Design the last rotating part of a toy-sized gearbox: it takes the drive from the final pinion and carries the wheel. Distances are from the housing's joint plane.

The housing has 5.6 mm bores, from 0.55 to 9.35 mm outboard and from 7.95 to 9.35 mm inboard. Between them a loose gear with a 5.6 mm bore runs on this part, up to 4.75 mm inboard. The pinion has 10 teeth of module 0.65 (profile shift 0.3), lies 11.25 mm off axis and spans 4.5 to 7.8 mm inboard. The reduction is 2.4:1.

The wheel's socket runs from 10.75 to 18.5 mm outboard and fits a 5.4 mm round with flats 3.7 mm apart. Keep the same end inboard for an encoder disc. The wheel's load is 2.9 N, 28 mm outboard, and a held wheel means 0.12 N m. Greased, 90 rpm, 6,000 a year.

Shaft and gear are one acetal moulding, so there is no joint between them to slip when a wheel is held. Acetal also runs well, greased, in plastic bores.

The ratio asks for 24 teeth. At 0.12 N m they carry 120 / 7.8 = 15.4 N. On a 2.65 mm face with a form factor of 0.34 that gives 26 MPa, against 65 MPa yield. A 7 mm collar stands slightly proud of the gear on both faces and sets the end play: 0.15 mm to the loose gear and 0.15 mm to the housing.

The shaft is 37 mm long with 8 mm of flats at each end. Where the flats begin, the wheel's 2.9 N acts on a lever of 17.5 mm and causes about 5 MPa.

A solid 5.4 mm bar would sink as it cools, so a tapered core enters from each end and leaves a 2 mm web in the middle. Side slides form the journals and flats, which can then stay free of draft.

CAD program (CadQuery, mm):

```python
"""Output shaft."""

import math
import cadquery as cq

SIDES = (1, -1)  # the shaft's inboard and outboard ends
CASE_W = 18.7
CASE_FLOOR = 1.4
FLOOR_Z = CASE_W / 2 - CASE_FLOOR
SHAFT_D, SHAFT_FLATS, SHAFT_LONG, FLAT_LONG, SHAFT_CORE = 5.4, 3.7, 37.0, 8.0, 1.9  # TT wheel shaft
COLLAR_D = 7.0
SHAFT_WEB = 2.0
END_PLAY = 0.15
COARSE = 0.65
PRESSURE, THINNING, ROOT_ROUND = 20, 0.05, 0.4
OUTPUT_WHEEL = (24, 0.05, 1.05, 1.25, COARSE)
SECOND_Z = (-1.0, 1.0, 4.75)  # the loose gear: its larger toothed ring from and to, and the end of its smaller one
OUTPUT_Z = (5.05, 7.7)


def polar(r, angle):
    return r * math.cos(angle), r * math.sin(angle)


def section(*points):
    """A half section in (radius, z), to be revolved about z."""
    return cq.Workplane("XZ").polyline(points).close()


def gear_outline(teeth, shift, addendum, dedendum, module, z, phase=0.0):
    """Involute teeth with round roots at height z; one stands phase pitches past +x."""
    pitch, alpha = module * teeth / 2, math.radians(PRESSURE)
    base, tip, root = pitch * math.cos(alpha), pitch + module * (addendum + shift), pitch - module * (dedendum - shift)
    foot = root + module * ROOT_ROUND
    start = base if base > foot + 0.02 else foot
    thick = module * (math.pi / 2 + 2 * shift * math.tan(alpha)) - THINNING

    def flank(r, k, s):
        roll = math.acos(min(base / r, 1))
        return polar(r, 2 * math.pi * (k + phase) / teeth + s * (thick / (2 * pitch) + math.tan(alpha) - alpha - math.tan(roll) + roll))

    middle = (start + tip) / 2
    outline = cq.Workplane("XY", origin=(0, 0, z)).moveTo(*flank(foot, 0, -1))
    for k in range(teeth):
        if start > foot:
            outline = outline.lineTo(*flank(start, k, -1))
        outline = (
            outline.threePointArc(flank(middle, k, -1), flank(tip, k, -1))
            .lineTo(*flank(tip, k, 1))
            .threePointArc(flank(middle, k, 1), flank(start, k, 1))
        )
        if start > foot:
            outline = outline.lineTo(*flank(foot, k, 1))
        outline = outline.threePointArc(flank(root, k + 0.5, 0), flank(foot, k + 1, -1))
    return outline.close()


def make_output_shaft():
    half = SHAFT_LONG / 2
    shaft = (
        cq.Workplane("XY")
        .cylinder(SHAFT_LONG, SHAFT_D / 2)
        .intersect(cq.Workplane("XY").box(2 * SHAFT_D, SHAFT_FLATS, SHAFT_LONG))
        .union(cq.Workplane("XY").cylinder(SHAFT_LONG - 2 * FLAT_LONG, SHAFT_D / 2))
        .faces("<Z or >Z")
        .edges()
        .chamfer(0.3)
    )
    shaft = shaft.union(gear_outline(*OUTPUT_WHEEL, OUTPUT_Z[0]).extrude(OUTPUT_Z[1] - OUTPUT_Z[0]))
    collar = (  # thrust collar
        cq.Workplane("XY", origin=(0, 0, SECOND_Z[2] + END_PLAY))
        .circle(COLLAR_D / 2)
        .extrude(FLOOR_Z - SECOND_Z[2] - 2 * END_PLAY)
    )
    shaft = shaft.union(collar)
    for s in SIDES:  # cored from both ends
        core = section((0, s * SHAFT_WEB / 2), (SHAFT_CORE / 2 - 0.2, s * SHAFT_WEB / 2), (SHAFT_CORE / 2, s * half), (0, s * half))
        shaft = shaft.cut(core.revolve(360, (0, 0, 0), (0, 1, 0)))
    return shaft


result = make_output_shaft()
```
